- Ties the front and rear frame plates of a robot's torso together, and carries two cooling fans.
- Datum: the part's centre; x across, y front to back.
- The frame plates' inner faces are at y ±46. Each is 6 mm thick, 182 mm wide here, with holes for M4 × 14 screws at x ±70 on the mid-plane.
- Shell brackets lie against planes at x ±91, with M3 screws at y 0 and ±22 that reach up to 6 mm in.
- Fans: 40 × 40 × 10 mm, 38 mm bore, M3 holes on a 32 mm square, screws 16 mm long.
- Data cables about 4 mm thick must pass down through the middle to a computer.
- Loads: fans of 14 g each and tugs on the shells. Warm, dry air.
- 150 a year.

All fixings but the fans' come in from the edges, so the plate's thickness follows from the largest thread there. M4 in 8 mm leaves 2 mm of metal above and below. The M4 holes are 11 mm deep and the M3 ones 8 mm.

The plate is milled from 6061 to 182 × 92 mm, so that its long edges set the distance between the frame plates. Milling also gives the edge threads a square face.

The fans sit at x ±58. There the 38 mm bores end at x 77, 6 mm short of the threads from the side. Toward the middle a 7 mm web separates them from a 64 × 76 mm opening, through which cables pass with their plugs on. Two M3 threads on one diagonal hold each fan, which is enough for 14 g. The plate stays bare, since the air is dry.

CAD program (CadQuery, mm):

```python
"""Fan shelf, drawn at its height in the robot: the part's centre is at x = 0, y = 0, z = 1289."""

import math
import cadquery as cq


def grid(us, vs):
    return [(u, v) for u in us for v in vs]


def pair(u):
    return u, -u


def corner_holes(size, at=(0, 0), edge=5):
    return [(at[0] + u, at[1] + v) for u, v in grid(pair(size[0] / 2 - edge), pair(size[1] / 2 - edge))]


PITCH = {2: 0.4, 2.5: 0.45, 3: 0.5, 4: 0.7, 5: 0.8, 6: 1, 8: 1.25, 10: 1.5, 12: 1.75}
FRAME_Y = 46
SHELF = (91, 1289)
SHELF_T = 8
RIB_Y = 22
FAN_X = 58
FRAME_SMALL_SCREWS = grid(pair(70), (0,))  # M4
SIDES = (1, -1)


def tapped(m, engaged):
    """Depth of a blind tapped hole in which a screw engages so far."""
    return math.ceil(engaged + 3 * PITCH[m] + 0.2)


half, z = SHELF
fan_screws = [spot for x in pair(FAN_X) for spot in corner_holes((40, 40), (x, 0), 4)[::3]]

window = cq.Workplane("XY", origin=(0, 0, z)).box(64, 76, SHELF_T).edges("|Z").fillet(10)
shelf = (
    cq.Workplane("XY", origin=(0, 0, z))
    .box(2 * half, 2 * FRAME_Y, SHELF_T)
    .edges("|Z").fillet(2)
    .cut(window)
)
shelf = shelf.cut(
    cq.Workplane("XY", origin=(0, 0, z - SHELF_T / 2))
    .pushPoints(grid(pair(FAN_X), (0,))).circle(38 / 2)
    .extrude(SHELF_T)
)
shelf = shelf.cut(
    cq.Workplane("XY", origin=(0, 0, z - SHELF_T / 2))
    .pushPoints(fan_screws).circle(3 / 2)
    .extrude(SHELF_T)
)

# Blind tapped holes in opposite edges
for s in SIDES:
    shelf = shelf.cut(
        cq.Workplane("XZ", origin=(0, s * FRAME_Y, z))
        .pushPoints(FRAME_SMALL_SCREWS).circle(4 / 2)
        .extrude(s * tapped(4, 8))
    )
    shelf = shelf.cut(
        cq.Workplane("YZ", origin=(s * half, 0, z))
        .pushPoints(grid((-RIB_Y, 0, RIB_Y), (0,))).circle(3 / 2)
        .extrude(-s * tapped(3, 6))
    )

result = shelf
```
